Design the side link of a two-wheel bogie in a rubber-track pod. Two links, one each side of the wheels, join a central pivot pin to two wheel axles. We need 160 a year.

From the pivot, the axles are 87 ahead and 87 behind, both 10 higher. All three joints take a 17 mm fitted shank. A sealing ring 44 across presses on the link's inner face round the pivot. The bogie rocks about 10° each way, and the track's inner face is 52 below the pivot. A laden bogie carries 4.1 kN, and up to 3.6 times that on a bump. In a skid turn it is also pushed sideways with 2.5 kN. It runs in mud and water.

The sealing ring sets the middle of this link. It is 44 across, so the belly has a 23 mm radius to cover it all round. The ends have the same radius, which leaves 14.5 of steel round each hole. Straight tangents join the three circles, for a link 220 long and 56 deep that stays 29 above the track when level.

In 8 mm S355, one wheel's share is 1.025 kN per link at 87 mm, or 89 Nm at the pivot. With the hole taken out the section modulus is about 3,600 mm³: 25 MPa standing, 90 on a bump. Sideways the plate is weaker. Even with no help from the axles, a skid turn gives about 130 MPa.

The link is flat, so one laser-cut blank serves both sides. The holes are reamed in a jig, because the fitted shanks carry the load and both wheels must stand square.

The part in CadQuery (millimetres):

```python
"""Rocker."""

import cadquery as cq

FITTED = {10: (11, 30, 15), 16: (17, 38, 16)}  # DIN 610 fitted bolts: the shank, the length, and how much of it is shank
ROCKER_T = 8
ROCKER_ARM = 87
ROCKER_RISE = 10
ROCKER_END = 23

ROCKER_BORES = [(-ROCKER_ARM, ROCKER_RISE), (0, 0), (ROCKER_ARM, ROCKER_RISE)]

result = (
    cq.Workplane("XY")
    .polyline(ROCKER_BORES)
    .close()
    .offset2D(ROCKER_END, "arc")
    .extrude(ROCKER_T)
    .faces(">Z")
    .workplane(origin=(0, 0, 0))
    .pushPoints(ROCKER_BORES)
    .hole(FITTED[16][0])
)
```
